- Lifts one corner of a quadcopter. It turns anticlockwise seen from above; two a craft, 10,000 a year.
- Standard size: 3.5 inches across, 2-inch pitch, three blades.
- Motor: a flat seat with a 1.5 mm shaft standing 4.2 mm above it. Two M2 screws, 7 mm long, stand 2.5 mm either side of the axis and may enter the motor by 2.3 mm at most.
- Duty: 4 N of lift at 40,000 rpm, with no more than 30 mN m from the motor.
- A fixed frame stands 46 mm from the axis, at the height of the blade tips.
- Hits grass and twigs, so it should bend before it breaks.
- Our suppliers can make edges down to 0.4 mm thick.

Polycarbonate is tough enough for twigs, and it is injection moulded in one piece. The screws fix the hub height: 7 mm less 2.3 mm in the motor leaves 4.7 mm. The hub is 10 mm across with a 1.55 mm bore, and the screws drive it with about 6 N each at 30 mN m.

Each blade is widest, 10.6 mm, at 14 mm radius and narrows to 4 mm at the tip. Thickness falls from about 1.5 mm just outside the hub to 1 mm, with 0.4 mm edges that the mould can fill. A blade weighs about 0.41 g, centred at 21.5 mm, so at 40,000 rpm it pulls with 155 N. Over the 8.5 mm² root that is some 18 MPa. Its 1.3 N of lift, centred about 28 mm outside the hub, bends the root with some 20 MPa more. Together that is 38 MPa, nearly two thirds of polycarbonate's yield of some 60 MPa.

Sharp corners between blade and hub could double the stress there, past yield, and polycarbonate cracks from such notches when a blade hits a twig. So each blade swells into the hub along its back and face, in four short slopes that follow the round hub on a radius of about 0.6 mm. The swell gets lower toward the blade's edges, where a full radius would run over the hub's top edge, and runs out about 0.5 mm from them. The hub's top edge is rounded by only 0.2 mm, to leave the swell room. This curve raises the 38 MPa by little more than a third, to about 52 MPa, which is still under yield. At the hub itself blade and swell are 2.6 mm thick, with 11 mm² of section, which leaves some 20 MPa at the blade's thin edges. Even if the sharp corners left there doubled that to 40 MPa, they would stay under yield with a third in hand.

The outer blade follows the 2-inch pitch. Further in, a true pitch would stand taller than the hub, so I limit the blade's rise to 3.5 mm there. The tips run at 44.5 mm, 1.5 mm from the frame.

The part in CadQuery (millimetres):

```python
"""Propeller CCW."""

import math
import cadquery as cq

M2_CLEAR = 2.2
DRAFT = 1
PROP_PITCH, PROP_HUB_D, PROP_HUB_H, PROP_SCREWS, PROP_BORE, BLADES = 50.8, 10, 4.7, 5, 1.55, 3
BLADE_RISE, BLADE_MID, BLADE_EDGE, CAMBER, HUB_EDGE = 3.5, 2.25, 0.4, 0.02, 0.2  # sections and twist
BLADE = [(3, 5.8, 1.9, 0), (6, 7.2, 1.7, 0), (9.5, 9.4, 1.45, 0), (14, 10.6, 1.3, 0), (20, 10, 1.2, 0), (28, 8.6, 1.1, 0),
         (35, 7.2, 1, 0), (40, 6.2, 1, 0), (43, 5.4, 1, -0.1), (44.4, 4, 1, -0.7)]
# The swell's rows, like the blade's but bent round the hub: the first lies inside the hub, the last inside the blade
ROOT = [(4.95, 6.27, 2.9, 0), (5.04, 6.32, 2.4, 0), (5.14, 6.38, 2.1, 0), (5.26, 6.46, 1.88, 0), (5.4, 6.54, 1.73, 0), (5.7, 6.72, 1.42, 0)]
ROOT_W = 0.9  # of the blade's width, so that the swell's ends lie inside the blade


def blade_line(row, side):
    """Points from trailing to leading edge at one radius: side 1 is the back, -1 the face, 0 the mean line."""
    radius, chord, thickness, sweep = row
    angle = min(math.atan(PROP_PITCH / (2 * math.pi * radius)), math.asin(min(BLADE_RISE / chord, 1))) - 2 * CAMBER  # the pitch is that of the line of no lift
    points = []
    for t in (0, 0.1, 0.22, 0.38, 0.55, 0.72, 0.85, 0.94, 1):
        depth = BLADE_EDGE + (thickness - BLADE_EDGE) * math.sin(math.pi * t ** 1.3) ** 0.4
        z = BLADE_MID + (t - 0.5) * chord * math.sin(angle) + 4 * CAMBER * chord * t * (1 - t) + side * depth / 2
        points.append(cq.Vector(radius, sweep + (t - 0.5) * chord * math.cos(angle), z))
    return points


def root_line(row, side):
    """The same for the swell, at a constant distance from the hub's tapered surface."""
    points = []
    for p, mean in zip(blade_line(row, side), blade_line(row, 0)):
        y, z = ROOT_W * p.y, p.z - (1 - ROOT_W) * (mean.z - BLADE_MID)
        reach = row[0] - z * math.tan(math.radians(DRAFT))
        points.append(cq.Vector(math.sqrt(reach ** 2 - y ** 2), y, z))
    return points


def end_line(row, side, x):
    """A tenth of the swell's size and flat, to close it inside the hub or the blade."""
    return [cq.Vector(x, 0.1 * p.y, BLADE_MID + 0.1 * (p.z - BLADE_MID)) for p in root_line(row, side)]


def outline(back, face):
    return cq.Wire.assembleEdges([
        cq.Edge.makeSpline(back),
        cq.Edge.makeLine(back[-1], face[-1]),
        cq.Edge.makeSpline(face[::-1]),
        cq.Edge.makeLine(face[0], back[0]),
    ])


sections = [outline(blade_line(row, 1), blade_line(row, -1)) for row in BLADE]
rings = [outline(root_line(row, 1), root_line(row, -1)) for row in ROOT]
inner = outline(end_line(ROOT[0], 1, 3.5), end_line(ROOT[0], -1, 3.5))
outer = outline(end_line(ROOT[-1], 1, 8), end_line(ROOT[-1], -1, 8))
root = cq.Solid.makeLoft([inner, *rings, outer], True)  # follows a radius of about 0.6 from hub to blade
blade = cq.Workplane(obj=cq.Solid.makeLoft(sections)).union(cq.Workplane(obj=root))

propeller = (
    cq.Workplane("XY")
    .circle(PROP_HUB_D / 2)
    .extrude(PROP_HUB_H, taper=DRAFT)
    .faces(">Z")
    .edges()
    .fillet(HUB_EDGE)
)
for i in range(BLADES):
    propeller = propeller.union(blade.rotate((0, 0, 0), (0, 0, 1), i * 360 / BLADES))

holes = (
    cq.Workplane("XY")
    .circle(PROP_BORE / 2)
    .pushPoints([(0, PROP_SCREWS / 2), (0, -PROP_SCREWS / 2)])
    .circle(M2_CLEAR / 2)
    .extrude(PROP_HUB_H)
)

result = propeller.cut(holes)
```
